- Joins a drone's leg to its skid, at the front right and rear left corners.
- Datum: where the two tubes' axes cross. The skid runs along y; z is up.
- Skid tube: 10 mm outside, passes right through.
- Leg tube: 8 mm outside, rises along (0.225, 0.689, 0.689), and ends 11.5 mm from the datum.
- Both tubes are bonded in at final assembly: the leg first, then the skid is pushed through from one end.
- Load: a hard landing, taken as 50 N up from the skid.
- The skid's underside touches grit and wet grass. The ground lies 6.5 mm below the skid's axis, as the skid stands on 13 mm rubber rings at its ends. The nearer ring's middle lies toward -y from the datum, by 52.5 mm at the front right corner and 71.5 mm at the rear left.
- 400 a year.

The leg leans in two planes, which a powder print gives for nothing, so the tee is PA12, dyed.

The skid's sleeve is 12.6 mm outside with a bore of 10.35 mm, so it stands 0.2 mm off flat ground, but it scuffs in a hard landing, when the rings and the skid give by more than that. It reaches 9 mm to one side of the datum and 17 mm to the other. The long end lies under the leaning leg; the nearer ring, and with it the landing load, is on the short end's side.

The leg's socket is 14 mm outside and ends 23 mm up the leg, which gives 11.5 mm of bond, or about 290 mm². Its foot stands up to 0.7 mm out of the sleeve's sides, well clear of the ground. Both bores are 0.35 mm over their tubes for adhesive.

When a corner lands first, the 50 N comes in at the skid's end ring. At the leg's end it then has a lever of about 60 mm at the front and 79 mm at the rear. If the leg takes it all, that is 3.0 and 4.0 N m. On a socket of 10.8 mm outside, with a modulus of 80 mm³, that would be 38 and 50 MPa, and printed PA12 breaks at about 48 MPa. So the socket is 14 mm outside, which gives 235 mm³, and 13 and 17 MPa. Chamfers of 0.4 mm break the mouths' edges.

CAD program (build123d, mm):

```python
"""Skid tee B."""

import math
from build123d import *

CUT = Mode.SUBTRACT
BOND = 0.35  # a printed bore is so much over the tube that is bonded in it
SKID_D = 10
LEG_D = 8
LEG_SPLAY = 13
LEG_RAKE = 45
LEG_SHORT, TEE_HIGH = 11.5, 23  # along the leg from the skid's axis: the leg's end, the tee's mouth


def rod(start, way, d, long):
    return Solid.make_cylinder(d / 2, long, Plane(start, z_dir=way))


def polar(radius, angle):
    return radius * math.cos(math.radians(angle)), radius * math.sin(math.radians(angle))


LEG_WAY = Vector(*polar(1, 90 + LEG_SPLAY))  # the leg's sideways lean, before it is raked
LEG_UP = LEG_WAY.rotate(Axis.X, LEG_RAKE)  # raked too: up the front left leg, which the mirror at the end turns into the front right one


def make_skid_tee_a():
    with BuildPart() as tee:
        add(rod((0, -9, 0), (0, 1, 0), SKID_D + 2.6, 26))
        chamfer(tee.edges().filter_by(GeomType.CIRCLE), 0.4)
        add(rod((0, 0, 0), LEG_UP, LEG_D + 6, TEE_HIGH))  # thick, as a landing on the skid's end bends it at the leg's end
        chamfer(tee.faces().sort_by(Axis((0, 0, 0), LEG_UP))[-1].edges(), 0.4)
        add([rod((0, -10, 0), (0, 1, 0), SKID_D + BOND, 30), rod(LEG_UP * LEG_SHORT, LEG_UP, LEG_D + BOND, TEE_HIGH)], mode=CUT)
    return tee.part


piece = make_skid_tee_a()
about = Plane.YZ

with BuildPart() as other:
    mirror(piece, about)

result = other.part
```
